A toy alligator's rear body swings on an arm from its chest; this is its underside. Measure in mm from the waist axis, 14.5 above the floor: x left, y rearward, z up.
- The arm is 5.4 wide, z −6.6 to −1.6, from y 5.5 to a round end centred at y 12. It must sit without turning. It is acetal, and just ahead of y 5.5 it is only 3.6 wide.
- One 1.7 × 8 screw rises through the arm at y 12 into the upper half; its head is 3.2 across.
- The upper half meets it on a curve through (y, z) 0.8, −1.2; 13, −0.7; 19, 3.9; 25, 13; 31, 18.7; 39.5, 19.9. Its 1.2 pin reaches 1.8 below this at x 0.16, y 28.
- Leg keys, six-sided, 3.6 × 2.8 × 2.6, enter at x ±11.9, y 9.5, z −1.2, square to seats turned 15° rearward.
- The chest's round end reaches in to y 4.2, and to 4.7 when the body swings its full 15° to either side.
- A child may press the tail's tip, y 42, down with 70 N.
- 100,000 a year.

I mould this half in ABS and draw it downward from the seam, so belly, tail and leg seats need no slides. The wall is 1.3 mm.

Two ribs cross the body at y 6.2 and 12 and tie the hips together. Each has a slot that is 5.5 mm wide at its floor and opens upward, so the arm drops in and is then held against turning. The front rib's face starts at y 5.7, which leaves 1.5 mm behind the chest's end, and 1 mm at full swing. A boss under the arm takes the screw, with the head sunk in a well below a 1.3 mm floor.

The tail load is the weak spot. Pressing the tip levers the front rib against the arm. If that rib were as thin as the rear one, it would take 70 × 30/5.8 = 360 N on about 5.5 mm². That is 65 MPa, more than ABS bears, and some 40 N would be its practical limit. So the front rib is 2.5 mm thick under the arm, from y 5.7 to 8.2: 70 × 30/5.05 = 416 N on 13.5 mm² is 31 MPa, at the price of a sink mark in the belly. This sum covers crushing only; samples must show that the belly under the rib doesn't bend too far.

The arm gives sooner: just ahead of the rib it is 3.6 × 5, or 15 mm³ in bending, and 70 × 36.6 = 2,560 N mm puts 171 MPa on it. Acetal yields at some 65 MPa, so the arm holds only about 27 N, and until it is redrawn the tail misses the 70 N by some 43 N.

I ask the arm's designer to strengthen it, and not only where it is narrow: over the rib its 5.4 × 5 is 22.5 mm³, and 70 × 35 = 2,450 N mm puts 109 MPa on it. It needs some 43 mm³ from its narrow place back to y 9.5, such as a web of 3.6 × 8.5 with the top raised to z 1.9, for 59 MPa. Over the rib its underside must stay 5.4 wide, to fill the slot and bear on the whole rib. Behind y 9.5, 5.4 × 5 will do: (416 + 70) × 2.5 = 1,215 N mm is 54 MPa. The waist's spring blade, which stands on the arm at y 6.6, gets shorter and must be thinned from 0.8 to some 0.45 mm to stay as soft. Samples must confirm both. The arm's pivots at the waist take 70 × 42 = 2,940 N mm, which its designer must check as well. The slots here open upward and suit the higher arm, but I ask the upper half's designer to start the rib that rests on the arm behind y 9.5.

The front rim is rounded by 0.6 mm where fingers touch it.

CAD program (CadQuery, mm):

```python
"""Lower rear."""

from math import cos, dist, hypot, radians, sin, tan
import cadquery as cq

WALL = 1.3
DRAFT = 1
PLAY = 0.1
PIN_D, PIN_L, PIN_PLAY, PIN_BOSS_D = 1.2, 1.8, 0.14, 3.2  # locating pins
SCREW_HOLE_D = 1.9
WELL_D = 3.7
WELL_BOSS_D = 5.6
WELL_FLOOR = 1.3
PEG_W, PEG_H, PEG_L, SEAT_WALL = 3.6, 2.8, 2.6, 1.6  # six-sided key of each leg
SOCKET_Z = 6.7
REAR_ROWS = [  # y, centre, half width, bottom, seam, top, fullness above and below the seam
    (0.8, 0, 10.4, -11.1, -1.2, 11.7, 2.6, 3),
    (3, 0, 12.7, -11.7, -1.2, 12.8, 2.6, 3),
    (7, 0, 13.6, -11.6, -1.2, 14.4, 2.6, 3),
    (13, 0, 11.7, -10.3, -0.7, 16.8, 2.6, 2.8),
    (19, 0, 8.5, -4.3, 3.9, 19.3, 2.6, 2.6),
    (25, -0.2, 5.3, 7.5, 13, 22.4, 2.4, 2.3),
    (31, 0.9, 4, 16.2, 18.7, 24.2, 2.3, 2.2),
    (36, 2.8, 3.2, 18.4, 20.2, 23.9, 2.5, 2.1),
    (39.5, 4.6, 2.1, 18.6, 19.9, 22, 2.1, 2),
]
RIM_Y, RIM_BLEND, TAIL_TIP, TAIL_ROOM_END = 0.9, 0.6, 2.3, 35
HIP_X, HIP_Y, HIP_TURN = 11.9, 9.5, 15
REAR_SCREW_Y, TAIL_PIN_Y = 12, 28
BULKHEAD_Y = (6.2, REAR_SCREW_Y)
BULKHEAD_T = 0.95
PAD_END = 8.2  # the front rib is thickened under the arm, back to this y
TONGUE_W = 5.4


def polar(r, angle, about=(0, 0)):
    return about[0] + r * cos(radians(angle)), about[1] + r * sin(radians(angle))


TONGUE_Z = PLAY - SOCKET_Z
HIP = cq.Plane((HIP_X, HIP_Y, REAR_ROWS[0][4]), xDir=(*polar(1, 90 + HIP_TURN), 0), normal=(*polar(1, HIP_TURN), 0))
FAR = 60


def closed_curve(points):
    edge = cq.Edge.makeSpline([cq.Vector(*p) for p in points], periodic=True, parameters=list(range(len(points) + 1)))
    return cq.Wire.assembleEdges([edge])


def evenly(row_at, end, count):
    """The stations from 0 to end at which the rows of a loft lie equally far apart."""
    fine = spread(0, end, 2 * count)
    rows = [row_at(t) for t in fine]
    run = [0]
    for a, b in zip(rows, rows[1:]):
        run.append(run[-1] + sum(map(dist, a, b)))
    spots = [(min(sum(r <= s for r in run), len(run) - 1), s) for s in spread(0, run[-1], count)]
    return [fine[k] - fine[1] * (run[k] - s) / (run[k] - run[k - 1]) for k, s in spots]


def fair(rows):
    """Gives the row at any y, on natural cubic curves through the given rows."""
    ys = [row[0] for row in rows]
    steps = [b - a for a, b in zip(ys, ys[1:])]
    bends = [[0] * len(rows[0]) for _ in rows]
    for _ in range(30):
        for k in range(1, len(rows) - 1):
            p, q = steps[k - 1], steps[k]
            bends[k] = [(6 * ((c - b) / q - (b - a) / p) - p * m - q * n) / (2 * (p + q)) for a, b, c, m, n in zip(*rows[k - 1 : k + 2], bends[k - 1], bends[k + 1])]

    def row_at(y):
        k = sum(y > station for station in ys[1:-1])
        t = (y - ys[k]) / steps[k]
        return [a + (b - a) * t - steps[k] ** 2 * t * (1 - t) * ((2 - t) * m + (1 + t) * n) / 6 for a, b, m, n in zip(rows[k], rows[k + 1], bends[k], bends[k + 1])]

    return row_at


def trunk_section(y, x, half, bottom, seam, top, full_above, full_below):
    """A cross section of the rear body, widest at its seam."""
    points = []
    for k in range(40):
        u, v = polar(1, 9 * k - 90)
        high, full = (top - seam, full_above) if v > 0 else (seam - bottom, full_below)
        size = (abs(u) ** full + abs(v) ** full) ** (-1 / full)
        points.append((x + half * u * size, y, seam + high * v * size))
    return points


def trunk(sections):
    return cq.Solid.makeLoft([closed_curve(points) for points in sections])


def shrunk(row, size):
    y, x, half, bottom, seam, top, *full = row
    return y, x, half * size, seam + (bottom - seam) * size, seam, seam + (top - seam) * size, *full


def spread(a, b, count):
    return [a + (b - a) * k / (count - 1) for k in range(count)]


def post(x, y, start, end, d, draft=DRAFT):
    """An upright boss or hole that is d across at start and widens by its draft toward end."""
    length = abs(end - start)
    return cq.Solid.makeCone(d / 2, d / 2 + length * tan(radians(draft)), length, cq.Vector(x, y, start), cq.Vector(0, 0, end - start))


def rod(x, y, start, end, d):
    return cq.Solid.makeCylinder(d / 2, abs(end - start), cq.Vector(x, y, start), cq.Vector(0, 0, end - start))


def block(y, start, end, start_size, end_size):
    """An upright block whose rectangular section changes evenly from start to end."""
    return cq.Workplane("XY", origin=(0, y, start)).rect(*start_size).workplane(offset=end - start).rect(*end_size).loft(ruled=True)


def key_section(more=0):
    w, h = PEG_W / 2 + more, PEG_H / 2 + more
    return [(w, 0), (0.7 * w, h), (-0.7 * w, h), (-w, 0), (-0.7 * w, -h), (0.7 * w, -h)]


def past_seat(offset=0):
    """What lies outside a leg's seat; the seat is drafted both ways from the seam."""
    rise = FAR / 4 * tan(radians(DRAFT))
    outline = [(0, 0), (FAR / 4, -rise), (FAR / 4, 5), (-FAR / 4, 5), (-FAR / 4, -rise)]
    plane = cq.Plane(HIP.toWorldCoords((-FAR / 4, 0, offset)), xDir=HIP.yDir, normal=HIP.xDir)
    return cq.Workplane(plane).polyline(outline).close().extrude(FAR / 2)


def leg_seat():
    """What is cut from a shell for a leg: its seat and the socket of its key."""
    socket = cq.Workplane(HIP).workplane(offset=1).polyline(key_section(0.02)).close().extrude(-(PEG_L + 1.2))
    return past_seat().union(socket)


rear_row = fair(REAR_ROWS)


def rear_skin():
    first, last = REAR_ROWS[0][0], REAR_ROWS[-1][0]

    def section(t):
        if t < 3:
            return trunk_section(*rear_row(first + (last - first) * t / 3))
        tip = sin(radians(84 * (t - 3)))
        return trunk_section(*shrunk(rear_row(last + TAIL_TIP * tip), (1 - tip**3) ** 0.5))

    return trunk(section(t) for t in evenly(section, 4, 64))


def rear_room():
    rows = []
    for row in REAR_ROWS:
        y, x, half, bottom, seam, top, *full = row
        ahead = rear_row(y + 0.1)
        side, floor, roof = (WALL * hypot(1, (ahead[k] - row[k]) / 0.1) if y > RIM_Y else WALL for k in (2, 3, 5))
        rows.append((y, x, half - side, min(bottom + floor, seam - 0.7), seam, top - roof, *full))
    row_at = fair(rows)

    def section(t):
        return trunk_section(*row_at(RIM_Y - 0.3 + t))

    return trunk(section(t) for t in evenly(section, TAIL_ROOM_END, 44))


def past_rear_seam():
    """All that lies above the seam."""
    end = REAR_ROWS[-1][0] + 2 * TAIL_TIP
    seam = [(y, rear_row(y)[4]) for y in spread(0, end, 24)]
    return cq.Workplane("YZ", origin=(-FAR / 2, 0, 0)).spline(seam).lineTo(end, FAR).lineTo(0, FAR).close().extrude(FAR)


def rear_half():
    """The skin below the seam, with its rim drafted and rounded."""
    rim = cq.Plane((0, RIM_Y, REAR_ROWS[0][4]), xDir=(1, 0, 0), normal=(0, 1, tan(radians(DRAFT))))
    return (
        cq.Workplane(obj=rear_skin())
        .cut(past_rear_seam())
        .cut(cq.Workplane(rim).rect(2 * FAR, 2 * FAR).extrude(-FAR))
        .faces("<Y")
        .edges("not >Z")
        .fillet(RIM_BLEND)
    )


def rear_hollow(inner):
    """The room of the rear body, less the features that stand in it and the pads behind the hips."""
    pad = past_seat(-SEAT_WALL)
    return cq.Workplane(obj=rear_room().cut(pad.val(), pad.mirror("YZ").val(), *inner))


def bulkhead(y, edge):
    """A rib across the rear body, from its free edge down to the shell."""
    rise = FAR / 3
    return block(y, edge, edge - rise, (FAR, BULKHEAD_T), (FAR, BULKHEAD_T + rise * tan(radians(DRAFT))))


TAIL_PIN = (rear_row(TAIL_PIN_Y)[1], TAIL_PIN_Y)
TAIL_PIN_Z = rear_row(TAIL_PIN_Y)[4]
REAR_SCREW_Z = TONGUE_Z - WELL_FLOOR


def make_lower_rear():
    """The chest's arm, here called the tongue, is keyed in the slots of the two ribs, here called bulkheads."""
    inner = [post(0, REAR_SCREW_Y, TONGUE_Z, -FAR / 4, WELL_BOSS_D), post(*TAIL_PIN, FAR / 2, 0, PIN_BOSS_D - 0.4)]
    # The pad behind the front rib bears on the tongue when the tail is pressed down.
    pad_l = PAD_END - BULKHEAD_Y[0]
    pad = block((BULKHEAD_Y[0] + PAD_END) / 2, -FAR / 4, TONGUE_Z, (TONGUE_W + 0.3, pad_l + 0.3), (TONGUE_W, pad_l))
    inner.append(pad.val())
    slot = block(0, TONGUE_Z, 0, (TONGUE_W + PLAY, FAR), (TONGUE_W + 0.7, FAR))
    inner += [bulkhead(y, rear_row(y)[4] - 0.4).cut(slot).val() for y in BULKHEAD_Y]
    seat = leg_seat()
    return (
        rear_half()
        .cut(rear_hollow(inner))
        .cut(seat)
        .cut(seat.mirror("YZ"))
        .cut(post(0, REAR_SCREW_Y, REAR_SCREW_Z, -FAR / 4, WELL_D))
        .cut(rod(0, REAR_SCREW_Y, REAR_SCREW_Z, TONGUE_Z, SCREW_HOLE_D))
        .cut(rod(*TAIL_PIN, TAIL_PIN_Z + 2, TAIL_PIN_Z - PIN_L - 0.2, PIN_D + PIN_PLAY))
    )


result = make_lower_rear()
```
